The downward camera of a weeding robot needs a housing that shades its lens and lamp and hangs them from a moving carrier. The carrier's flat underside is the datum, with the camera's axis as centre and y along the travel. It offers three 2.9 mm tapping screws, reaching 6.5 mm below the datum, 19 mm from the centre, at +x, +y and −y, a 16 mm cable hole, and two 7 mm holes at (−10, −10) and (10, 10) for the heads of the camera's M3 screws. The camera is 29 mm square and 40 mm high, and its 27 mm lens ends 78 mm below its top. A 21 mm lamp stands 34 mm to the +y side on a thin arm, from 60 to 78 mm below the camera's top. A frame rail passes 26 mm from the centre on the +x side. The camera weighs 130 g and moves outdoors at 0.4 m/s. Annual quantity: 20.

The shape is a hollow tower with a side pocket, open only below. At 20 a year a mould is out of the question, so it is sintered from PA12 powder and dyed green. The load is a 130 g camera, so strength asks for little. Sintering could go down to about 1 mm, but walls of 2.5 mm and more keep so tall a hood stiff and straight.

The outside is round, 46 mm in diameter, which clears the rail by 3 mm. The room inside is 30 mm square and gives the camera 0.5 mm a side. Between square and circle the walls swell to 8 mm, and the three carrier screws cut their threads there, in 2.3 mm holes 9 mm deep.

The top is 3 mm thick, with holes for the cable and the camera's screws. At 84 mm high the pod ends 3 mm below the lens, which shades it. The lamp's pocket joins the main room, so camera, arm and lamp go in from below as one. Its walls are 2.5 mm thick.

The model, in build123d:

```python
"""Camera pod. The green hood over the weed camera and its lamp, open below; its top is z = 0."""

import math
from build123d import *

CLEAR = {3: 3.4, 4: 4.5, 5: 5.5, 6: 6.6, 8: 9}  # clearance holes, ISO 273 medium
POD_D = 46
POD_H = 84
POD_SCREW_R = 19
LAMP_Y = 34
Z = Vector(0, 0, 1)
CUT = Mode.SUBTRACT


def sin(angle):
    return math.sin(math.radians(angle))


def cos(angle):
    return math.cos(math.radians(angle))


def outline(corners):
    """A sketch through corners (x, y) or (x, y, radius)."""
    points = [c[:2] for c in corners]
    clockwise = sum(a[0] * b[1] - a[1] * b[0] for a, b in zip(points, points[1:] + points[:1])) < 0
    with BuildSketch(mode=Mode.PRIVATE) as shape:
        Polygon(*(points[::-1] if clockwise else points), align=None)
        for x, y, radius in (c for c in corners if len(c) == 3):
            fillet(shape.vertices().sort_by_distance((x, y, 0))[0], radius)
    return shape.sketch


def oblong(x0, x1, y0, y1, radius=0):
    return [(x, y, radius) if radius else (x, y) for x, y in ((x0, y0), (x1, y0), (x1, y1), (x0, y1))]


def prism(corners, start, end, plane=Plane.XY):
    """An outline on a plane, extruded along the plane's normal from start to end."""
    sketch = outline(corners)
    with BuildPart(mode=Mode.PRIVATE) as body:
        extrude(plane.offset(start) * sketch, amount=end - start, dir=plane.z_dir)
    return body.part


def slab(x0, x1, y0, y1, z0, z1, radius=0):
    return prism(oblong(x0, x1, y0, y1, radius), z0, z1)


def rod(d, start, way, length):
    return Solid.make_cylinder(d / 2, length, Plane(Vector(start), z_dir=way))


def rods(d, points, z0, z1):
    return [rod(d, (x, y, z0), Z, z1 - z0) for x, y in points]


def turned(corners):
    """A half section of (radius, z) corners, revolved about z."""
    sketch = outline(corners)
    with BuildPart(mode=Mode.PRIVATE) as body:
        revolve(Plane.XZ * sketch, Axis.Z)
    return body.part


def ring(bore, outside, z0, z1):
    return turned(oblong(bore / 2, outside / 2, z0, z1))


POD_SCREWS = [(POD_SCREW_R * cos(a), POD_SCREW_R * sin(a)) for a in (0, 90, 270)]
CAMERA_SCREWS = [(-10, -10), (10, 10)]

with BuildPart() as pod:
    add([ring(0, POD_D, -POD_H, 0), slab(-14, 14, 0, LAMP_Y + 14, -POD_H, 28 - POD_H, 13)])
    add([slab(-15, 15, -15, 15, -POD_H, -3, 2), slab(-11.5, 11.5, 0, LAMP_Y + 11.5, -POD_H, 25 - POD_H, 11)], mode=CUT)
    add(rods(16, [(0, 0)], -3, 0) + rods(CLEAR[3], CAMERA_SCREWS, -3, 0) + rods(2.3, POD_SCREWS, -9, 0), mode=CUT)

result = pod.part
```
